If the fan stops, a disc thermostat must feel the pump's fins getting hot and cut the heater at 130 °C. It needs a flat seat on the left of the fin stack; that seat is your part.

The fins' folded sides form a flat face, 80 mm from front to back, at 8.9 mm pitch. Each fin is notched there, 8 mm wide and 6.5 mm deep, 24.5 mm in front of the pump's axis. The thermostat's centre belongs on that line, 22 mm below the top fin's upper face. It has a 17 mm cap and two M3 × 4 screws, one above the other, 24 mm apart, through 0.5 mm ears. The switch must be replaceable from outside. A clamp swings 7 mm above the top fin. The yearly number is 1,500.

One fin could mislead the switch, so the plate spans several: it is 80 mm wide and 47 mm high, starts level with the top fin and is brazed to the upper five. Their heat reaches the switch through 1.9 mm of steel.

Flat DC01 is cheap, cuts quickly on the laser and needs no bends. Nickel plating guards it against rust.

In 1.9 mm an M3 screw would find fewer than four turns. The two holes are therefore 4.2 mm, for swaged threaded bushes, and are countersunk to 6 mm outside so that the bushes finish flush and the thermostat lies flat. The holes are 10 and 34 mm below the top edge, 24.5 mm in front of the middle. There the bushes' bodies stand in the fins' notches.

The model, in CadQuery:

```python
"""Side plate, drawn flat with its outside up.

The origin is the middle of the top edge, on the outer face. X runs to the pump's front, Y up the pump and Z away from the fins.
FIN_TOP and COOL_Z are heights above the pump's underside; NOTCH_Y is negative in front of the pump's axis.
"""

import cadquery as cq

PLATE_T = 1.9
FIN_W = 80
FIN_TOP = 167
NOTCH_Y = -24.5
SIDE_H, COOL_Z = 47, 145
BUSH_D, BUSH_HEAD = 4.2, 6
SWITCH_PITCH = 24
SIDE_HOLES = [(-NOTCH_Y, COOL_Z - FIN_TOP + s * SWITCH_PITCH / 2) for s in (-1, 1)]

plate = (
    cq.Workplane("XY")
    .box(FIN_W, SIDE_H, PLATE_T, centered=(True, False, False))
    .translate((0, -SIDE_H, -PLATE_T))
    .faces(">Z")
    .workplane(origin=(0, 0, 0))
    .pushPoints(SIDE_HOLES)
    .cskHole(BUSH_D, BUSH_HEAD, 90)
)

result = plate
```
